Four small eddy-current coils watch the position of a magnetically levitated pump shaft, and this part holds them in place. Each coil is 7.95 mm wide, 5.5 mm high and 2 mm thick. They stand 90° apart and face inward, with their faces 11.5 mm from the axis; the target on the shaft is 22 mm in diameter. The whole sits in an aluminium cup, 36.05 mm in diameter. Measured from the cup's floor, a circuit board lies across at 7 mm, and the coils' upper edges touch it so that their leads can be soldered straight to it. Keep the coils off the cup's metal floor, and put no metal near them that could upset the reading. There is no load to speak of, but the coils may not wander. It works in the pump's vacuum, with only thin nitrogen, argon or helium about it, so it must give off little gas. The glue round it is cured at 100 °C. 600 pumps a year, one each.

Any metal holder would carry eddy currents of its own, so this one is PEEK, which gives off little gas in a vacuum and also stands the 100 °C cure. At 600 a year it is turned from bar and then milled, with no mould to pay for.

The ring is 7 mm high, from the cup's floor to the board. Four notches, 8 mm wide and 5.5 mm deep, open upward: the coils drop in, end level with the board and send their leads straight up. The notches' sides leave each coil 0.025 mm for glue, which fixes its angle. The 1.5 mm left below joins the ring and lifts the coils off the metal.

The notches run through the whole wall, so opposite ones can be milled in one straight pass. The 23 mm bore lies flush with the coils' faces and keeps 0.5 mm from the target. Outside, 36 mm leaves 0.025 mm of glue round the ring in its cup.

The part in CadQuery (millimetres):

```python
"""Sensor ring."""

import cadquery as cq

SENSOR_RING = (11.5, 18, 7)
SENSOR_COIL = (8, 5.5, 2)


def ring(inner, outer, height, edge=0):
    part = cq.Workplane("XY").circle(outer).circle(inner).extrude(height)
    if edge:
        part = part.edges("%CIRCLE").chamfer(edge)
    return part


slots = (
    cq.Workplane("XY", origin=(0, 0, SENSOR_RING[2] - SENSOR_COIL[1]))
    .polarArray(SENSOR_RING[0], 0, 360, 4)
    .box(SENSOR_RING[1], *SENSOR_COIL[:2], centered=(True, True, False))
)

holder = ring(*SENSOR_RING, 0.3).cut(slots)

result = holder
```
